In a semi-rotary hand pump, a fixed piece straddles the inlet. It parts two working rooms, carries a suction flap toward each, and stops the rocking wing. Measure from the shaft axis and chamber floor.

- Chamber: Ø166, 80 mm deep, closed by a cover that mustn't be touched; inlet Ø44, centred 33 mm up
- Wing: hub Ø44; back faces 4 mm ahead of the shaft axis; to stop 55° either side of square to the inlet
- Leather strip 4.5 wide, 4 thick, 80 long: must press on the hub by 0.15 mm
- Each flap: pin Ø5 × 50, knuckle 28.3 mm long, sealing face 5 mm below the pin axis, plate from 8 to 39 mm out and 60 mm wide; 9.5 mm high when shut
- Held by two M8 screws through the floor, 69.1 mm toward the inlet and 29.5 mm either side, reaching 12 mm up
- Loads: 1.0 kN sideways from pressure, 1.2 kN at a stop
- Wet with diesel or water; 3,000 a year

The stop angle fixes the shape: 55° each way leaves a V of 70°. I cast it in brass CC754S, which doesn't rust at the seats, and mill the arc, tip, sides and seats.

Each seat lies 7.5 mm behind the V's radial line. The lips at the outer ends rise 4 mm ahead of that line and meet the wing's back face. A shut flap, 9.5 mm high, therefore sits 2 mm below the stopped wing.

Windows of 24 × 52 mm leave a seat all round under the flap. Walls are about 7 mm, but the feet are about 17 mm thick, to leave metal round the M8 threads.

The height is 79.92 mm, 0.08 mm clear of the cover. The tip stands 0.2 mm off the hub. Its groove is 4.3 mm wide to grip the strip, with its floor 25.85 mm from the axis, which gives the 0.15 mm squeeze.

The model, in CadQuery:

```python
"""Divider."""

import cadquery as cq
from math import cos, radians, sin, tan

bore_d = 166
depth = 80
swing = 110
run_play = 0.04
lead_in = 0.5  # chamfer on the arc's lower edge
screw_d = 8
hub_d = 44
wing_back = 4
hinge_at = 34
hinge_h = 5
ear_l, ear_w, ear_gap, ear_h, ear_hole = 12, 8.5, 29, 10.5, 5.1
window_l, window_w, window_at, window_r = 24, 52, 23, 6
lip_at = 40.5
vee = 90 - swing / 2  # half angle of the divider
vee_seat, vee_wall, vee_foot, vee_nose, vee_gap = 7.5, 7, 17, 38, 0.2
vee_h = depth - 0.08  # stays clear of the cover
vee_screw_at, vee_thread_l, vee_drill_l, tap_drill = (39.5, -8), 14.5, 16.5, 6.8  # along and above a seat
strip_t = 4
strip_squeeze = 0.15
groove_w = 4.3
groove_x = hub_d / 2 + strip_t - strip_squeeze
vee_seats = [
    cq.Location((0, 0, 0), (0, 0, 1), -s * vee)
    * cq.Location(cq.Plane(origin=(-hinge_at, -s * vee_seat, 0), xDir=(-1, 0, 0), normal=(0, s, 0)))
    for s in (1, -1)
]
vee_screws = [(seat * cq.Location((vee_screw_at[0], 0, vee_screw_at[1]))).toTuple()[0][:2] for seat in vee_seats]


def turned(points):
    """A solid of revolution about z through (radius, z) points."""
    return cq.Workplane("XZ").polyline(points).close().revolve(360, (0, 0, 0), (0, 1, 0))


def drilled(d, length):
    """A blind hole with the drill's point, along z."""
    return turned([(0, 0), (d / 2, 0), (d / 2, length), (0, length + d / 2 / tan(radians(59)))])


def seat_fittings():
    """Two hinge ears with their bore, and the tool that opens the window, in a seat's coordinates."""
    bore = cq.Workplane("XZ", origin=(0, 0, hinge_h)).circle(ear_hole / 2).extrude(ear_gap, both=True)
    ears = (
        cq.Workplane()
        .rarray(1, ear_gap + ear_w, 1, 2)
        .box(ear_l, ear_w, ear_h, centered=(True, True, False))
        .cut(bore)
    )
    window = (
        cq.Workplane()
        .center(window_at, 0)
        .rect(window_l, window_w)
        .extrude(-vee_foot)
        .edges("|Z")
        .fillet(window_r)
    )
    return ears.val(), window.val()


def vee_outline(*points):
    """A polygon through (along, above) points of the one seat and their mirror images."""
    side = [(vee_seats[0] * cq.Location((u, 0, v))).toTuple()[0][:2] for u, v in points]
    return side + [(x, -y) for x, y in reversed(side)]


def suction_room():
    """The cast hollow of the divider, with draft from its middle."""
    foot_at = window_at + window_l / 2 + 1
    nose = (vee_nose - (vee_seat + vee_wall) * sin(radians(vee))) / cos(radians(vee)) - hinge_at
    outline = vee_outline((nose, -vee_wall), (foot_at - 8, -vee_wall), (foot_at, -vee_foot), (bore_d / 2, -vee_foot))
    section = cq.Sketch().polygon(outline + outline[:1]).vertices("not <X").fillet(3)
    return cq.Workplane().placeSketch(section).extrude(depth / 2 + 3, taper=-1).mirror("XY", union=True)


# A V over the inlet, bedded in the bore and screwed to the chamber floor.
# z runs up the shaft axis from the divider's mid-height, 39.96 mm above the floor; the inlet lies toward -x.
arc, half, stop = (bore_d - run_play) / 2, vee_h / 2, vee_seat + wing_back
ears, window = seat_fittings()
nose = hub_d / 2 + vee_gap
part = (
    cq.Workplane()
    .polyline(vee_outline((-20, 0), (lip_at, 0), (lip_at, stop), (bore_d / 2, stop)))
    .close()
    .extrude(half, both=True)
    .cut(cq.Workplane(origin=(-groove_x / 2, 0, 0)).box(groove_x, groove_w, vee_h))
    .intersect(turned([(nose, -half), (arc - lead_in, -half), (arc, lead_in - half), (arc, half), (nose, half)]))
    .cut(suction_room())
)
for seat in vee_seats:
    part = part.union(cq.Workplane(obj=ears.moved(seat))).cut(cq.Workplane(obj=window.moved(seat)))
for x, y in vee_screws:
    thread = cq.Workplane(origin=(x, y, -half)).circle(screw_d / 2).extrude(vee_thread_l)
    part = part.cut(thread).cut(drilled(tap_drill, vee_drill_l).translate((x, y, -half)))

result = part
```
